All cables enter a robot arm through one window in the back of its cast base. Design the plate that closes it and carries the connections. From the window's centre:

- the window is 134 mm wide and 114 mm high;
- M5 threads lie at ±74 mm across, and at −64, 0 and 64 mm up.

The plate has to carry:

- a power socket: 54 mm hole, 63.5 mm flange, four M4 on a 49.2 mm square;
- a signal socket: 42 mm hole, 50.8 mm flange, four M3 on a 39.7 mm square;
- a battery case, 60 mm square and 50 mm deep, with a 64 × 78 mm flange and two M3 screws 70 mm apart;
- inside, a 72 × 40 mm board on four press-in standoffs with 4.2 mm shanks, at 62 × 30 mm;
- an M5 earth screw.

Dealers remove it to change cables. 200 a year.

Four units have to share a small window, so their flanges set the layout. The two sockets stand one above the other on one side, 3 mm apart. The battery case sits beside the power socket with just over 1 mm between flanges, and the board lies behind the plate, below the case. The earth screw takes the gap in the middle.

The plate is 162 × 142 mm, which puts the edge 7 mm outside the M5 screws. The narrowest web between the three large openings, from battery to power socket, is 7.7 mm.

S235 at 3 mm is thick enough to tap: M5 gets almost four turns and M3 six, so no loose nuts fall into the base when a dealer changes a socket. It also holds the press-in standoffs.

The openings and the plate's own screw holes are laser-cut; the threads and the standoffs' holes are made in a jig. Zinc plating, unlike paint, keeps the earth screw's contact conductive.

The model, in CadQuery:

```python
"""Connector plate.

Drawn about the middle of the robot's foot, with the robot upright: x forward, y to the left, z up.
The window's centre is at y = -31, z = 105; the plate lies on the base at x = -142, and its outer face is at x = -145.
"""

import cadquery as cq

CLEARANCE = {5: 5.5}


def grid(us, vs):
    return [(u, v) for u in us for v in vs]


def square(side, centre=(0, 0)):
    u, v = centre
    return grid((u - side / 2, u + side / 2), (v - side / 2, v + side / 2))


BASE_BACK = -142
PANEL_THICK = 3
PANEL_FACE = BASE_BACK - PANEL_THICK


def pad(centre, wide, high, radius):
    return (
        cq.Workplane("YZ", origin=(PANEL_FACE, 0, 0))
        .pushPoints([centre])
        .rect(wide, high)
        .extrude(PANEL_THICK)
        .edges("|X")
        .fillet(radius)
    )


POWER_SOCKET, SIGNAL_SOCKET = (3, 131), (10, 71)  # MIL-DTL-5015 shells 36 and 28
BATTERY = (-62, 124)
BATTERY_SIDE = 60
BOARD, BOARD_HOLES, STANDOFF = (-60, 71), grid((-31, 31), (-15, 15)), 4.2
PANEL_SCREWS = grid((-105, 43), (41, 105, 169))
POWER_SCREWS = square(49.2, POWER_SOCKET)
SIGNAL_SCREWS = square(39.7, SIGNAL_SOCKET)
BATTERY_SCREWS = [(BATTERY[0], BATTERY[1] + v) for v in (-35, 35)]
EARTH_SCREW = [(-21.5, 93.5)]
BOARD_SCREWS = [(BOARD[0] + u, BOARD[1] + v) for u, v in BOARD_HOLES]

plate = pad((-31, 105), 162, 142, 8).cut(pad(BATTERY, BATTERY_SIDE + 0.6, BATTERY_SIDE + 0.6, 6))

for points, diameter in (
    ([POWER_SOCKET], 54),
    ([SIGNAL_SOCKET], 42),
    (PANEL_SCREWS, CLEARANCE[5]),
    (POWER_SCREWS, 4),
    (SIGNAL_SCREWS, 3),
    (BATTERY_SCREWS, 3),
    (EARTH_SCREW, 5),
    (BOARD_SCREWS, STANDOFF),
):
    holes = (
        cq.Workplane("YZ", origin=(PANEL_FACE, 0, 0))
        .pushPoints(points)
        .circle(diameter / 2)
        .extrude(PANEL_THICK)
    )
    plate = plate.cut(holes)

result = plate
```
